On top of a spraying drone's flat metal deck sit its flight controller and radio receiver. They need a cover that keeps water off and lets radio signals through.

Datum: deck surface at the hub's centre; x right, y to the rear; mm.

- Controller: 48 x 70, centred, top at z = 21. Cables enter its rear at z = 14.
- Receiver: 26 x 46 x 13, centred at (42, 0).
- Cable opening in the deck: 60 x 20, centred at (0, 54).
- M3 threads at (±35, ±85). A foam seal, 1.4 thick when squeezed, lies under the rim.
- A telemetry radio, 46 x 24, is taped on top at (-12, -42). Its 2.5 mm lead drops through at (-12, -50).
- Free room: x = ±110, y = ±110.
- Sun, rain, pesticide mist and rinsing.
- 100 a year, so tooling must be cheap.

Metal would screen the receiver, so the cover is plastic. ASA stands sunlight. At 100 a year a single thermoforming tool is affordable, where an injection mould would not be.

The shape follows from forming over that tool: one dome of 124 x 152 mm, 40 mm high, with 5° draft, 22 mm corners and an 8 mm radius round the roof. A sheet thins as it is formed: dome and flange have about 1.6 times the area of the flat blank, so a 1.5 mm sheet would average only 0.9 mm. The sheet therefore starts at 2.5 mm and averages just over 1.5 mm. The program draws an even 1.5 mm wall; in fact the roof stays thicker and the sides come out thinner. Nor can a sheet follow a sharp corner, so the dome meets the flange in a 2 mm radius, 3.5 mm on the underside, which leaves at least 6 mm of flat rim on the seal. The dome covers the controller, the receiver and the cable opening, and leaves about 19 mm above the controller for the radio's lead to bend. The flat roof takes the radio, whose tape lies round the 6 mm lead hole. Only 1 mm of tape is left between the hole and the radio's front edge, too little against rain and rinsing, so a 3 mm bead of neutral-cure silicone runs round the radio's foot.

A flat flange of 140 x 186 mm presses on the foam seal. Its four holes are 4.5 mm for M3 screws, because ASA grows more with heat than the metal deck and needs room to move. An M3 screw head, at most 5.7 mm wide, overlaps such a hole by only 0.6 mm, less than the 0.75 mm that the cover can shift, so each screw has a 7 mm stainless washer, which overlaps by 1.25 mm.

The part in FreeCAD (millimetres):

```python
"""Cover. Its z = 0 is the flange's underside, 1.4 above the deck."""

import math

import FreeCAD as App
import Part
from FreeCAD import Vector

COVER_SCREWS = [(x, y) for x in (-35, 35) for y in (-85, 85)]
COVER, COVER_R, COVER_FLANGE, COVER_WALL, COVER_DRAFT = (124, 152, 40), 22, (140, 186), 1.5, 5  # the wall is the average of a 2.5 sheet, once formed
COVER_FOOT = 2  # radius where the dome meets the flange
RADIO_AT = (-12, -42)
RADIO_LEAD_AT = (RADIO_AT[0], RADIO_AT[1] - 8)
RADIO_LEAD_HOLE = 6
CLEAR = {3: 3.4, 4: 4.5, 5: 5.5}


def rounded_rectangle(length, width, radius, z=0):
    x, y = length / 2 - radius, width / 2 - radius
    corners = [(x, y, 0), (-x, y, 90), (-x, -y, 180), (x, -y, 270)]
    arcs = [Part.makeCircle(radius, Vector(cx, cy, z), Vector(0, 0, 1), a, a + 90) for cx, cy, a in corners]
    lines = [Part.makeLine(arcs[i - 1].Vertexes[-1].Point, arcs[i].Vertexes[0].Point) for i in range(4)]
    return Part.Wire([edge for pair in zip(lines, arcs) for edge in pair])


def dome_edges(shape, z):
    """The edges around the dome at height z, without the flange's outline."""
    return [
        e for e in shape.Edges
        if all(abs(v.Z - z) < 1e-4 for v in e.Vertexes)
        and abs(e.CenterOfMass.x) < COVER[0] / 2 + 1
        and abs(e.CenterOfMass.y) < COVER[1] / 2 + 1
    ]


def cover_dome(inset=0):
    length, width, radius = COVER[0] - 2 * inset, COVER[1] - 2 * inset, COVER_R - inset
    height = COVER[2] - inset
    draft = height * math.tan(math.radians(COVER_DRAFT))
    bottom = rounded_rectangle(length, width, radius)
    top = rounded_rectangle(length - 2 * draft, width - 2 * draft, radius - draft, height)
    dome = Part.makeLoft([bottom, top], True, True)
    return dome.makeFillet(8 - inset, dome_edges(dome, height))


def hole(x, y, radius):
    return Part.makeCylinder(radius, COVER[2] + 2, Vector(x, y, -1))


cover = Part.Face(rounded_rectangle(*COVER_FLANGE, 12)).extrude(Vector(0, 0, COVER_WALL))
cover = cover.fuse(cover_dome()).removeSplitter()
cover = cover.makeFillet(COVER_FOOT, dome_edges(cover, COVER_WALL))
cover = cover.cut(cover_dome(COVER_WALL))
cover = cover.makeFillet(COVER_FOOT + COVER_WALL, dome_edges(cover, 0))
for x, y in COVER_SCREWS:
    cover = cover.cut(hole(x, y, CLEAR[4] / 2))  # room to move with heat, under 7 mm washers
cover = cover.cut(hole(*RADIO_LEAD_AT, RADIO_LEAD_HOLE / 2))  # under the radio; its tape and a bead of silicone seal it

result = cover
Part.show(result)
```
